Design the leaf spring that is both hinge and return spring for a small vibrating steel bar. Datum: the axis of the M3 screw that clamps it to a round seat, whose flat reaches 4.7 mm from that axis. The bar is 9.5 mm wide, hangs under the spring, and starts 15.3 mm ahead of the datum. An M4 screw holds it, 20.8 mm ahead.

With the bar pulled down, spring and seat are in one plane. At the top of the working stroke the bar stands 4 degrees up, and the spring must still have about 2 degrees of push left there. Stiffness should be 40 to 50 Nmm a degree. It makes about 100 strokes a second for hours and carries 1.2 A. We need 300 a year.

Between seat and bar 10.6 mm is free to flex. Tempered spring steel strip, 0.5 thick and 12.7 wide, gives EI/L = 45 Nmm a degree there.

The bend lies midway in that free length, 9.8 mm ahead of the clamp screw, with an inner radius of 3 mm. It is drawn at 4 degrees, as the spring sits at the top of the stroke, and is formed 2 degrees further for the push. With the bar down the spring is then 6 degrees from free: 6 x 85 = 510 MPa. Its fatigue life is to be tested.

The holes are 3.2 and 4.3 mm, both away from the bend. The tail runs on behind the clamp, with 1 mm corners. The blank is laser cut, bent, stress-relieved and oiled, not plated.

CAD program (FreeCAD, mm):

```python
"""Rear spring. The origin is on its underside where the bend starts, 9.8 ahead of the clamp screw's axis; x runs toward the bar, and z is up."""

from math import cos, radians, sin

import FreeCAD as App
import Part
from FreeCAD import Vector

CLEAR = {2.5: 2.7, 3: 3.2, 4: 4.3}
MAIN_M = 4
SMALL_M = 3
PILLAR_X = -52.3
HINGE_X, LIFT = -42.5, 4
BAR_HOLE = 11
SPRING_W = 12.7
REAR_T = 0.5
TAIL_R = 1
REAR_TAIL, REAR_NOSE, REAR_BEND_R = 21.5, 16, 3
REAR_BEND_L = radians(LIFT) * (REAR_BEND_R + REAR_T)


def leaf(flat, thickness, radius, angle, tip):
    """A strip that lies on z = 0 from x = -flat to 0, bends up about an inner radius, and runs on straight."""
    outer = radius + thickness
    a = radians(angle)
    y = -SPRING_W / 2

    def on_bend(r, t):
        return Vector(r * sin(t), y, outer - r * cos(t))

    along = Vector(cos(a), 0, sin(a)) * tip
    tail_low, tail_high = Vector(-flat, y, 0), Vector(-flat, y, thickness)
    low_start, low_end = on_bend(outer, 0), on_bend(outer, a)
    high_start, high_end = on_bend(radius, 0), on_bend(radius, a)
    tip_low, tip_high = low_end + along, high_end + along

    curves = [
        Part.LineSegment(tail_low, low_start),
        Part.Arc(low_start, on_bend(outer, a / 2), low_end),
        Part.LineSegment(low_end, tip_low),
        Part.LineSegment(tip_low, tip_high),
        Part.LineSegment(tip_high, high_end),
        Part.Arc(high_end, on_bend(radius, a / 2), high_start),
        Part.LineSegment(high_start, tail_high),
        Part.LineSegment(tail_high, tail_low),
    ]
    profile = Part.Face(Part.Wire([c.toShape() for c in curves]))
    return profile.extrude(Vector(0, SPRING_W, 0))


pillar_hole = Part.makeCylinder(
    CLEAR[SMALL_M] / 2, 10, Vector(PILLAR_X - HINGE_X, 0, -5)
)
bar_hole = Part.makeCylinder(
    CLEAR[MAIN_M] / 2, 10, Vector(BAR_HOLE, 0, -5)
).rotated(Vector(0, 0, 0), Vector(0, 1, 0), -LIFT)

spring = leaf(REAR_TAIL, REAR_T, REAR_BEND_R, LIFT, REAR_NOSE - REAR_BEND_L)
tail_corners = [
    e
    for e in spring.Edges
    if e.BoundBox.XMax < -REAR_TAIL + 0.01 and e.BoundBox.YLength < 0.01
]
result = spring.makeFillet(TAIL_R, tail_corners).cut(pillar_hole).cut(bar_hole)
Part.show(result)
```
